This is the still ring of a sealed ball bearing that swivels in its housing. Measure from the bearing's centre.

- Housing seat: a sphere that grips an 85 mm ring. A grease groove in it, 3 wide, is centred 5 to one side.
- Balls: nine of 13 mm on a 65 mm circle, with 0.035 total radial play on an inner groove whose floor is 51.98 across. They're fed in with the inner ring, 59.8 over its shoulders, pushed aside.
- Cage: 71.4 across.
- Seals, both sides: a cupped steel washer, 77.9 across, sits on a ledge 8.3 out. Its rim is then spread to 79.2 and is 1.5 high.
- Flingers: 77 across, turning, outer faces 11 out and flush with the ring's faces.

Grease must get from the seat to the balls. Worst loads are 21 kN radial and 4.2 kN thrust. Quantity: 30,000 a year.

Rolling contact under 21 kN calls for hard steel, so the ring is 100Cr6, turned from annealed tube, drilled while soft, hardened through, then ground and honed.

The raceway has a radius of 6.75 mm, slightly more than the ball's 6.5, and leaves 3.5 mm of wall behind it. The bore is 73.2 mm: with the inner ring pushed aside, the gap is 73.2 - 59.8 = 13.4 mm, and a 13 mm ball passes.

Each end has a 78 mm mouth, which admits the washer, and behind it a groove 79.2 mm across and 1.5 wide that traps the spread rim by 0.6 mm a side. The mouth also leaves the flinger 0.5 mm of air.

Three 1.5 mm grease holes start 5 mm off centre. Drilled straight they would break into the raceway's edge, so they slant 17 degrees and come out between raceway and seal.

The part in CadQuery (millimetres):

```python
"""Outer ring."""

import math
import cadquery as cq

SPHERE_D = 85
GREASE_Z = 5
OUTER_W, OUTER_EDGE, MOUTH_D, MOUTH_EDGE = 22, 0.4, 78, 0.2
OUTER_BORE, SEAL_GROOVE_D, SEAL_Z, SEAL_W = 73.2, 79.2, 8.3, 1.5
GREASE_HOLES, GREASE_HOLE, GREASE_SLANT = 3, 1.5, 17  # from the seat's groove to beside the raceway; one is open however the insert tilts
BALL_D = 13
PITCH_D = 65
RACE_R, RADIAL_PLAY = 6.75, 0.035  # the ball grade is chosen to give this play, of which the seat's grip takes a third
SPHERE_R, PITCH_R, FACE_Z = SPHERE_D / 2, PITCH_D / 2, OUTER_W / 2
RACE_SHIFT = RACE_R - BALL_D / 2 - RADIAL_PLAY / 4
OUTER_RACE = PITCH_R - RACE_SHIFT

bore_r, groove_r, mouth_r = OUTER_BORE / 2, SEAL_GROOVE_D / 2, MOUTH_D / 2
groove_end = SEAL_Z + SEAL_W
race_z = math.sqrt(RACE_R**2 - (bore_r - OUTER_RACE) ** 2)

# the outer chamfer, from the end face to the sphere
face_r = math.sqrt(SPHERE_R**2 - FACE_Z**2) - OUTER_EDGE
edge_angle = math.asin(FACE_Z / SPHERE_R) - OUTER_EDGE / SPHERE_R
edge_r, edge_z = SPHERE_R * math.cos(edge_angle), SPHERE_R * math.sin(edge_angle)

ring = (
    cq.Workplane("XZ")
    .moveTo(bore_r, race_z)
    .lineTo(bore_r, SEAL_Z)
    .lineTo(groove_r, SEAL_Z)  # seal grooves
    .lineTo(groove_r, groove_end)
    .lineTo(mouth_r, groove_end)  # mouths
    .lineTo(mouth_r, FACE_Z - MOUTH_EDGE)
    .lineTo(mouth_r + MOUTH_EDGE, FACE_Z)
    .lineTo(face_r, FACE_Z)
    .lineTo(edge_r, edge_z)
    .threePointArc((SPHERE_R, 0), (edge_r, -edge_z))
    .lineTo(face_r, -FACE_Z)
    .lineTo(mouth_r + MOUTH_EDGE, -FACE_Z)
    .lineTo(mouth_r, -FACE_Z + MOUTH_EDGE)
    .lineTo(mouth_r, -groove_end)
    .lineTo(groove_r, -groove_end)
    .lineTo(groove_r, -SEAL_Z)
    .lineTo(bore_r, -SEAL_Z)
    .lineTo(bore_r, -race_z)
    .threePointArc((OUTER_RACE + RACE_R, 0), (bore_r, race_z))
    .close()
    .revolve(360, (0, 0, 0), (0, 1, 0))
)

slant = math.radians(GREASE_SLANT)
mouth = cq.Plane(
    origin=(math.sqrt(SPHERE_R**2 - GREASE_Z**2), 0, GREASE_Z),
    xDir=(0, 1, 0),
    normal=(math.cos(slant), 0, -math.sin(slant)),
)
grease_way = (
    cq.Workplane(mouth)
    .circle(GREASE_HOLE / 2)
    .extrude((SPHERE_D - OUTER_BORE + 2 * GREASE_HOLE) / 2, both=True)
)
for i in range(GREASE_HOLES):
    ring = ring.cut(grease_way.rotate((0, 0, 0), (0, 0, 1), 90 + i * 360 / GREASE_HOLES))

result = ring
```
